At this holder the lines of a palletizing cell plug into those of the robot: two M12 couplers and two fittings for 10 mm hose, each with an M16 × 1 thread, a 20 mm hexagon and 22 mm of height above its seat. It stands on a 4 mm steel tongue with two holes for M6 screws, 24 mm apart fore and aft; from the midpoint between them the four connectors belong 53 to 79 mm ahead, with free space below, because the robot's lines leave downward. Knocks must not reach the connectors, unplugged line ends and caps need a place to lie, and splashes must not collect. A line may be pulled with 200 N. The hall builds 1,500 robots a year.

The piece is a bowl with a shelf in front: a double-curved shape with threads, which sheet would need several pieces and welds to make. At 1,500 a year I cast it in A356 in a metal die, then drill, tap and paint it.

The shelf carries the four threads on a 26 mm square, so hexagons of 23 mm across corners clear each other. It lies 32 mm below the rim, which leaves the 22 mm connectors 10 mm under the edge. Below the shelf nothing is in the way of the lines.

Behind it the bowl, about 200 mm long and 96 mm wide below its rim, takes loose ends and caps. A 6 mm hole in its floor drains it. Walls are 5 mm. The floor is 8 mm so that the M6 foot screws find enough thread. A 200 N pull straight down on the front connectors loads the rear screw with under 0.3 kN. The flared sides let the casting leave the die.

The part in CadQuery (millimetres):

```python
"""Line dish. The origin lies on top of the tongue, 38 ahead of the midpoint between the foot screws; x points ahead and z up."""

import cadquery as cq

DISH_ROWS = [(0, -112, -10, 15), (8, -138, -4, 27), (26, -166, 0, 38), (54, -186, 3, 45), (92, -194, 6, 48)]
DISH_WALL, DISH_FLOOR, DISH_RIM, DISH_SHELF, SHELF_END, SHELF_HALF = 5, 8, 6, 60, 62, 35
DISH_SCREWS = (-50, -26)
LINE_PORTS = [(28 + u, v) for u in (-13, 13) for v in (-13, 13)]


def dish_section(z, rear, front, half, inset=0):
    r, x0, x1 = half - inset, rear + half, front - half
    return (
        cq.Workplane("XY", origin=(0, 0, z))
        .moveTo(x0, r)
        .threePointArc((x0 - r, 0), (x0, -r))
        .lineTo(x1, -r)
        .threePointArc((x1 + r, 0), (x1, r))
        .close()
    )


def dish_shelf(z, inset=0):
    x0, x1, y, r = -40, SHELF_END - inset, SHELF_HALF - inset, 18 - inset
    return (
        cq.Workplane("XY", origin=(0, 0, z))
        .moveTo(x0 + r, -y)
        .lineTo(x1 - r, -y)
        .tangentArcPoint((r, r))
        .lineTo(x1, y - r)
        .tangentArcPoint((-r, r))
        .lineTo(x0 + r, y)
        .tangentArcPoint((-r, -r))
        .lineTo(x0, r - y)
        .tangentArcPoint((r, -r))
        .close()
    )


def slab(outline, depth, edge):
    """An extrusion downward, drafted toward its end; edge rounds its end."""
    return outline.extrude(-depth, taper=3).faces("<Z").edges().fillet(edge)


def lofted(sections):
    """A smooth body through sections."""
    return cq.Workplane(obj=cq.Solid.makeLoft([section.val() for section in sections]))


top = DISH_ROWS[-1][0]

skin = (
    lofted([dish_section(*row) for row in DISH_ROWS])
    .union(slab(dish_shelf(top), top - (DISH_SHELF - DISH_WALL), 7))
    .union(slab(dish_section(*DISH_ROWS[-1], -4), DISH_RIM, 2))
    .union(slab(dish_shelf(top, -4), DISH_RIM, 2))
)

lifts, insets = (DISH_FLOOR, 7, 3, 1, 1), (1, 3, DISH_WALL, DISH_WALL, DISH_WALL)
room = lofted(
    [dish_section(z + lift, *rest, inset) for (z, *rest), lift, inset in zip(DISH_ROWS, lifts, insets)]
).union(slab(dish_shelf(top + 1, DISH_WALL), top + 1 - DISH_SHELF, 2))

ports = (
    cq.Workplane("XY", origin=(0, 0, DISH_SHELF))
    .pushPoints(LINE_PORTS)
    .circle(16 / 2)
    .extrude(-(DISH_WALL + 3))
)
foot = cq.Workplane("XY").pushPoints([(x, 0) for x in DISH_SCREWS]).circle(6 / 2).extrude(DISH_FLOOR + 3)
drain = cq.Workplane("XY").center(-85, 0).circle(6 / 2).extrude(DISH_FLOOR + 1)
tie = cq.Workplane("XZ", origin=(-146, -48, 74)).circle(10 / 2).extrude(-9)

result = skin.cut(room).cut(ports).cut(foot).cut(drain).cut(tie)
```
